- Joins the fixed end of a shaft bellows to a vacuum flange, removably and leak-tight.
- The flange is 16 mm thick. From its back: a seat 44.5 mm across and 4 mm deep, a step 38.4 mm across and 1.5 mm deeper for a 2 mm O-ring, then a 33 mm bore to the front.
- In front, the chamber wall has a 34 mm opening.
- A plate with a 41 mm hole lies on the flange's back and clamps this part.
- A 25 mm shaft slides through the centre and must never touch; leave at least 1 mm.
- The bellows, 40 mm outside and 27 mm inside, has 0.08 mm diaphragms and is welded to the rear.
- Vacuum inside, room air outside, bake at 150 °C. 800 a year.

Welding a 0.08 mm diaphragm to a solid body would burn the foil before the body melted. So the rear ends in a lip 0.3 mm thick and 1 mm high at 40 mm diameter. A 2.2 mm groove behind it takes a chill ring during welding. The rear face is dished by 1 mm towards the bore, so the first diaphragm has room to move.

The part is turned from 316L bar, with nose, sealing face and bore in one chucking. A 44 mm rim, 4 mm thick, fills the flange's seat and is caught by the plate; its front face closes the O-ring's space and squeezes the cord by 25%. The 32.92 mm nose slides into the flange with 0.08 mm of play and stands 1.5 mm proud in front. A 28 mm bore leaves 1.5 mm round the shaft and gives the bellows an open path for pumping out.

The model, in FreeCAD:

```python
"""Collar. z = 0 is the flange's front face; Z points to the rear, towards the bellows."""

import FreeCAD as App
import Part
from FreeCAD import Vector

flange_t = 16
edge_break = 0.5
collar_d, collar_bore, collar_proud = 33, 28, 1.5
slip = 0.08  # play of spigots that slide in
rim_d = 44
rim_t = 4
bellows_d = 40
lip_t, lip_root_d, chill_w, dish = 0.3, 38, 2.2, 1  # weld lips, with a groove behind for the chill ring and a dish under the diaphragm
collar_l = flange_t + chill_w + lip_t
rim_z = flange_t - rim_t
collar_nose = [(collar_d - slip - 2 * edge_break, -collar_proud), (collar_d - slip, edge_break - collar_proud), (collar_d - slip, rim_z), (rim_d, rim_z)]
collar_lip = [(rim_d, flange_t), (bellows_d, flange_t), (bellows_d, collar_l)]
collar_inside = [(lip_root_d, collar_l), (collar_bore, collar_l - dish), (collar_bore, edge_break - collar_proud), (collar_bore + 2 * edge_break, -collar_proud)]
collar_chill = (lip_root_d, flange_t, chill_w)
profile = collar_nose + collar_lip + collar_inside
grooves = [collar_chill]

points = [Vector(d / 2, 0, z) for d, z in profile]
face = Part.Face(Part.makePolygon(points + points[:1]))
body = face.revolve(Vector(0, 0, 0), Vector(0, 0, 1), 360)
for root, start, width in grooves:
    base = Vector(0, 0, start)
    ring = Part.makeCylinder(rim_d / 2, width, base).cut(Part.makeCylinder(root / 2, width, base))
    body = body.cut(ring)

result = body.removeSplitter()
Part.show(result)
```
